This is the fixed work table of a glue dispensing machine. Take its centre as origin, x right and y back.

- Room: the frame opening is 780 deep. Uprights sweep past with inner faces at x ±385. A console fills the corner beyond x 335 and in front of y -258.
- Support: two steel bars 40 wide run front to back at x ±200, with M6 threads at y -340, 0 and 340.
- On top: bars held by M5 screws at x -240, 0 and 240, each at y -275 and 285, and at x ±50 and ±190, y -90. A fence is held at x 361.5, y -195 and 325.
- A flushing cup, 64 across under its rim, hangs at (-300, -305).
- Load: 20 kg anywhere between the bars. Trays slide over the surface, so nothing may stand proud.

Glue gets scraped off it. 150 a year.

The table has to be flat and easy to scrape, so I cut it from 10 mm precision-milled 6061 plate, which comes flat enough to use as it is. A laser cuts the outline, then drilling and counterboring follow.

It measures 762 x 778. That leaves 4 mm to each upright and 1 mm to the frame at front and rear. The front right corner is cut away 1 mm clear of the console.

The thickness comes from the 400 between the bars. If a strip 200 wide carries all 20 kg, it sags 196 x 400³ / (48 x 69,000 x 16,667) = 0.23 mm. Ten millimetres also lets the six M6 heads sink 6 deep, flush with the top, with 4 left under them.

The twelve M5 holes are tapped right through, so glue that gets in can be pushed out of all but the two that lie over the steel bars. The cup's hole is 65, for a loose drop-in fit.

The part in CadQuery (millimetres):

```python
"""Table."""

import cadquery as cq

CLEARANCE = {3: 3.4, 4: 4.5, 5: 5.5, 6: 6.6, 8: 9}  # ISO 273, medium
COUNTERBORE = {3: 6.5, 4: 8, 5: 9.5, 6: 11, 8: 14.5}
WIDTH = 1180
DEPTH = 860
TUBE = 40
SPAN_Y = DEPTH - 2 * TUBE
BRIDGE_X, BRIDGE_W, UPRIGHT_T, SLOT_PLAY = 445, 840, 35, 4
TABLE_T = 10
TABLE_W, TABLE_D = BRIDGE_W - 2 * (UPRIGHT_T + SLOT_PLAY), SPAN_Y - 2
BEARER_PITCH = 400
TABLE_SCREWS_Y = (-340, 0, 340)
BAR_PITCH = 240
BAR_Y = 5
BAR_HOLES = 560
CROSS_BAR_HOLES = 140
CROSS_BAR_Y = -90
FENCE = (30, 3)
FENCE_AT = (345, 65)
FENCE_HOLES = 520
CUP_D = 64
CUP_AT = (-300, -305)
CONSOLE_W = 400
CONSOLE_D = 172


def pair(pitch, at=(0, 0)):
    """Two points side by side."""
    return [(at[0] + s * pitch / 2, at[1]) for s in (-1, 1)]


def stack(pitch, at=(0, 0)):
    """Two points, one beyond the other."""
    return [(at[0], at[1] + s * pitch / 2) for s in (-1, 1)]


TABLE_SCREWS = [p for y in TABLE_SCREWS_Y for p in pair(BEARER_PITCH, (0, y))]
BARS_X, CROSS_BARS = (-BAR_PITCH, 0, BAR_PITCH), pair(BAR_PITCH, (0, CROSS_BAR_Y))
BAR_SCREWS = [p for x in BARS_X for p in stack(BAR_HOLES, (x, BAR_Y))] + [p for at in CROSS_BARS for p in pair(CROSS_BAR_HOLES, at)]
FENCE_SCREWS = stack(FENCE_HOLES, (FENCE_AT[0] + sum(FENCE) / 2, FENCE_AT[1]))


def make_table():
    notch_x = WIDTH - CONSOLE_W - BRIDGE_X - 1
    notch_y = CONSOLE_D + 1 - DEPTH / 2
    table = cq.Workplane("XY").rect(TABLE_W, TABLE_D).extrude(-TABLE_T).edges("|Z").fillet(3)
    notch = (
        cq.Workplane("XY")
        .moveTo(notch_x, -TABLE_D)
        .rect(TABLE_W, notch_y + TABLE_D, centered=False)
        .extrude(-TABLE_T)
    )
    return (
        table.cut(notch)  # clears the console
        .faces(">Z")
        .workplane(origin=(0, 0, 0))
        .tag("top")
        .pushPoints(TABLE_SCREWS)
        .cboreHole(CLEARANCE[6], COUNTERBORE[6], 6)
        .workplaneFromTagged("top")
        .pushPoints(BAR_SCREWS + FENCE_SCREWS)
        .hole(5)
        .workplaneFromTagged("top")
        .pushPoints([CUP_AT])
        .hole(CUP_D + 1)
    )


result = make_table()
```
